Two upright plates stand side by side in a robot's torso and hold its arm. One of these parts ties them together at the front and one at the rear, and the body shells screw to it. The datum is the torso's middle, level with the lower frame screws.

1. Frame screws: M5, 72 mm to each side, at 0 and 80 mm up.
2. Shell screws, M4: in the middle at −18 and 86 mm; 105 mm to each side at −18 and 80 mm; 88 mm to each side at 15 mm.
3. Leads and air pass through an opening at least 76 × 50 mm, centred 34 mm up.
4. A sideways push of 140 N acts 320 mm up.
5. The torso floor lies 44 mm below. The shells are about 400 mm apart inside.
6. Make forty a year, the same for front and rear.

The uprights have narrow feet, so a sideways push would fold them over like a parallelogram. These plates stop that. The push acts 364 mm above the floor and gives 140 × 0.364 = 51 N m, shared by four corners. At 12.7 N m each, over screws 80 mm apart, a screw sees about 160 N sideways. The plate's ends, 144 mm apart, also carry 2 × 12.7 / 0.144 = 176 N up or down, or 88 N a screw, which makes about 180 N in all.

That is little, so the threads set the thickness: 6 mm gives an M4 screw one and a half diameters. The shells then need no nuts behind the plate.

It is a flat blank of 5052-H32, 240 × 132 mm, laser cut and tapped in a jig. The window is 96 × 64 mm, larger than the opening asked for, and leaves a strip 34 mm high above and below. All holes are symmetrical about the middle, so one piece serves front and rear.

CAD program (OpenSCAD, mm):

```openscad
// Brace. x runs across the torso and y up from the ground; the brief's datum is at x = 0, y = 480.

$fn = 96;

eps = 0.1;
clear_m5 = 5.5;
upright_y = 66;
upright_t = 12;
brace_t = 6;
brace_w = 240;
brace_z = [448, 580];
brace_screws = [for (s = [-1, 1], z = [480, 560]) [s * (upright_y + upright_t / 2), z]];
middle_screws = [[0, 462], [0, 566]];
tower_screws = [[105, 462], [105, 560]];
pod_screw = [88, 495];
cable_window = [514, 76, 50];  // height, width, depth

shell_screws = concat(middle_screws, [for (s = [-1, 1], p = tower_screws) [s * p[0], p[1]]]);
pod_screws = [for (s = [-1, 1]) [s * pod_screw[0], pod_screw[1]]];

module drill(spots, d) {
    for (p = spots)
        translate([p[0], p[1], -eps])
            cylinder(d = d, h = brace_t + 2 * eps);
}

module rounded(length, width, radius) {
    offset(r = radius)
        square([length - 2 * radius, width - 2 * radius], center = true);
}

difference() {
    linear_extrude(brace_t)
        difference() {
            translate([0, (brace_z[0] + brace_z[1]) / 2])
                rounded(brace_w, brace_z[1] - brace_z[0], 8);
            translate([0, cable_window[0]])
                rounded(cable_window[1] + 20, cable_window[2] + 14, 12);
        }
    drill(brace_screws, clear_m5);
    drill(concat(shell_screws, pod_screws), 4);
}
```
